We need the piece that joins a castor to each corner of the spider's hand trolley. The trolley is a square of 50 by 30 steel tube with 1.5 mm walls, laid flat and mitred at the corners, and nobody can reach inside it. The castor's plate is 100 by 85 with four 9 mm holes, 80 by 60 apart. Its outer edges lie flush with the outer faces of the two tubes. The plate is 3 mm thick on the swivel castors; on the fixed ones it is 2.5 mm plus a 3 mm packer. Castors must be replaceable with a spanner from below. The front corners carry about 670 N each at rest. The yard is wet. We build 80 of these a year.

Three of the castor's four holes fall under closed tube, so there is no room for nuts. The threads have to be in the pad itself. I make it from 10 mm S355 plate: an M8 by 12 bolt through the 3 mm castor plate then has 9 mm of thread and still stops short of the tube.

The outline copies the castor plate, 100 by 85 with 6 mm corners, so both edges line up with the tubes and can be welded there. The four M8 holes sit on the same 80 by 60 pattern. A 54 mm square window with rounded corners takes out about 0.22 kg and leaves 13 mm of steel between itself and each hole.

Laser cutting gives the outline and the window. The holes are drilled and tapped afterwards, and the pad is painted once it is welded.

CAD program (build123d, mm):

```python
"""Castor pad."""

from collections import namedtuple
from build123d import *

CASTOR_PLATE = (100, 85)
CASTOR_HOLES = (80, 60)
PAD_T = 10
SOCKET_SCREWS = 40
Limb = namedtuple("Limb", "heading rise lean lengths turns pose twist", defaults=(0,))
LEGS = {
    1: Limb(-68.5, 23.5, 0, (645, 170, 460, 460, 245, 275), (50, 31, 10, 0, -40), 0),
    2: Limb(-30.5, 23, 0, (590, 170, 505, 415, 240, 275), (43, 32, 17, 0, -40), 2.5),
    3: Limb(19.5, 32, -5, (555, 170, 570, 410, 220, 275), (49, 36, 46, 0, -67), 1),
    4: Limb(24, 32, -7, (455, 170, 520, 375, 230, 275), (56, 34, 46, 0, -73), 1.5, 9),
}
SHAFT_Y, PALP_Z, FANG_Z = -935, 1150, 1590
PILLOW_X = 60
PILLOW_BOLTS = 105
SPRING_ARM = 100
PALP_LEVER = 150
FANG_LEVER = SPRING_ARM
HALL_SCREW = 48
MOTOR_Y, MOTOR_PITCH = -570, 120
HEAD_MOTOR_Y = -790
FLOOR = (Align.CENTER, Align.CENTER, Align.MIN)


def point(place, *local):
    return (place * Pos(*local)).position


def grid(x, y):
    return [(i * x / 2, j * y / 2) for i in (-1, 1) for j in (-1, 1)]


DECK_SEATS = [Pos(0, MOTOR_Y + k * MOTOR_PITCH) * Rot(0, 0, 180) for k in range(len(LEGS))]
CHEEK_SEATS = [Pos(SHAFT_Y - HEAD_MOTOR_Y, up) * Rot(0, 0, 90) for up in (PALP_LEVER, FANG_Z - PALP_Z - FANG_LEVER)]


def hall_screws(seats):
    return [tuple(point(seat, HALL_SCREW, 0))[:2] for seat in seats]


TAPPED = {
    "castor_pad": (8, grid(*CASTOR_HOLES)),
    "socket_tab": (4, grid(SOCKET_SCREWS, SOCKET_SCREWS)),
    "pillow_plate": (10, grid(2 * PILLOW_X, PILLOW_BOLTS)),
    "motor_deck": (4, hall_screws(DECK_SEATS)),
    "cheek": (4, hall_screws(CHEEK_SEATS)),
    "motor_plate": (4, hall_screws([Location()])),
}


def pad_outline():
    with BuildSketch() as outline:
        RectangleRounded(*CASTOR_PLATE, 6)
        RectangleRounded(54, 54, 12, mode=Mode.SUBTRACT)
    return outline.sketch


outline = pad_outline()
thickness = PAD_T
name = "castor_pad"

with BuildPart() as flat:
    extrude(outline, amount=thickness, dir=(0, 0, 1))
    if name:
        thread, places = TAPPED[name]
        with Locations(*places):
            Cylinder(thread / 2, thickness, align=FLOOR, mode=Mode.SUBTRACT)

result = flat.part
```
